The end of a robot's forearm holds the wrist's reducer below and its motor above, on one upright axis. Heights count from the reducer's mounting face.

- Reducer: pilot 123 mm, rising 14, with its own O-ring; flange 145, with sixteen M6 screws on a 134 circle.
- Motor: face at height 41, fixed by its input gear; frame 80 square, 102 over its corners; spigot 70 x 3 with an O-ring; four M6 screws on a 90 circle. Its lowest connector starts 68 above its face.
- Forearm: steel tube 120 wide, 80 high, its middle at height 46, welded on from the program's -X side.
- The gear room is filled with grease through an M6 nipple and vented by two M8 x 1 plugs. It must not leak.
- A 6 mm gauge pin marks the zero.
- Load: 1.4 kN down, 0.35 kN m tilting.
- 120 a year.

Everything here shares one axis, so the housing is turned from S355 hollow bar, which also welds well to the tube. It is 145 across, like the reducer's flange, and 93 high, so the tube's 80 mm lands on it with 6 and 7 mm to spare for the welds.

A web from height 29 to 41 divides it. Below are the reducer's 123.08 seat, 15 deep, and a 100 mm gear room. The thick wall there takes the nipple and the gauge hole. Above, a 125 mm cup shields the motor's foot and leaves room for a driver. Its rim ends 52 above the motor's face, under the connectors.

The motor's threads lie over the gear room, so they are blind: 7.5 deep, drilled to 9.5 in a 12 mm web. Grease cannot follow them.

The sixteen case threads leave only about 2.5 mm of wall on either side, which the reducer's flange size dictates. Seats and the reducer's mounting face are finished after welding, because the weld distorts them. The case threads are cut then too: the forearm's lower edge is welded at height 6, right over them, and would spoil them through so thin a wall.

CAD program (CadQuery, mm):

```python
"""Wrist housing."""

import math
import cadquery as cq

UP = (0, 0, 1)
DOWN = (0, 0, -1)
COARSE = {6: 1}
LEAD_IN = 0.5
ARM_SEAT_PLAY = 0.08

SERVO_SPIGOT = 70
SERVO_CIRCLE = 90
SERVO_SCREW = 6

# Heights count from the case's mounting face, toward the motor.
REDUCER_BODY = 123
REDUCER_TOP = 14
CASE_CIRCLE = 134
CASE_SCREW = 6

THIN_GROOVE_W = 2.7
THIN_GROOVE_DEPTH = 1.5
PLUG_THREAD = 8
ZERO_SMALL_PIN = 6
WRIST_VENTS = [(0, -45), (0, 45)]
NIPPLE_SPOT = (16, 5)
WRIST_D = 145
WRIST_H = 93
WRIST_CUP = 125
WRIST_ROOM = 100
WRIST_WEB = (29, 41)
WRIST_NIPPLE_Z, WRIST_ZERO = 22, 45  # at the wrist's middle a two-pin gauge enters housing and tool flange at this angle


def polar(r, angle):
    return r * math.cos(math.radians(angle)), r * math.sin(math.radians(angle))


def tapped(mouths, m, depth):
    """Threads stand at their major diameter; a blind one has two pitches of pilot hole below it."""
    pitch = COARSE[m]
    thread = mouths.circle(m / 2).extrude(depth)
    pilot = mouths.circle((m - pitch) / 2).extrude(depth + 2 * pitch)
    return thread.union(pilot)


def housing_section():
    """The motor's seat and O-ring in the web, the reducer's seat below."""
    seat, r = (REDUCER_BODY + ARM_SEAT_PLAY) / 2, SERVO_SPIGOT / 2
    web_bottom, web_top = WRIST_WEB
    ring_z = web_top - THIN_GROOVE_DEPTH
    return [
        (r + THIN_GROOVE_W, web_top),
        (r + THIN_GROOVE_W, ring_z),
        (r + LEAD_IN, ring_z),
        (r, ring_z - LEAD_IN),
        (r, web_bottom),
        (WRIST_ROOM / 2, web_bottom),
        (WRIST_ROOM / 2, REDUCER_TOP + 1),
        (seat, REDUCER_TOP + 1),
        (seat, LEAD_IN),
        (seat + LEAD_IN, 0),
        (WRIST_D / 2, 0),
        (WRIST_D / 2, WRIST_H),
        (WRIST_CUP / 2, WRIST_H),
        (WRIST_CUP / 2, web_top),
    ]


def make_wrist_housing():
    body = cq.Workplane("XZ").polyline(housing_section()).close().revolve(360, (0, 0, 0), (0, 1, 0))

    # the grease nipple
    nipple = cq.Workplane("XZ", origin=(0, -WRIST_D / 2, WRIST_NIPPLE_Z))
    body = body.cut(nipple.circle(NIPPLE_SPOT[0] / 2).extrude(-NIPPLE_SPOT[1]))
    body = body.cut(nipple.circle(6 / 2).extrude(-((WRIST_D - WRIST_ROOM) / 2 + 1)))

    # the case's screws
    underside = cq.Workplane(cq.Plane((0, 0, 0), (1, 0, 0), UP))
    case_mouths = underside.polarArray(CASE_CIRCLE / 2, 11.25, 360, 16)
    body = body.cut(tapped(case_mouths, CASE_SCREW, 2.25 * CASE_SCREW))

    # the motor's screws
    web_top = cq.Workplane(cq.Plane((0, 0, WRIST_WEB[1]), (1, 0, 0), DOWN))
    motor_mouths = web_top.polarArray(SERVO_CIRCLE / 2, 45, 360, 4)
    body = body.cut(tapped(motor_mouths, SERVO_SCREW, 7.5))

    # the vent plugs
    vents = web_top.pushPoints(WRIST_VENTS).circle(PLUG_THREAD / 2).extrude(WRIST_WEB[1] - WRIST_WEB[0])
    body = body.cut(vents)

    # the gauge's pin
    zero = cq.Plane(
        origin=(*polar(WRIST_D / 2, WRIST_ZERO), WRIST_NIPPLE_Z),
        xDir=(0, 0, 1),
        normal=(*polar(-1, WRIST_ZERO), 0),
    )
    return body.cut(cq.Workplane(zero).circle(ZERO_SMALL_PIN / 2).extrude(10))


result = make_wrist_housing()
```
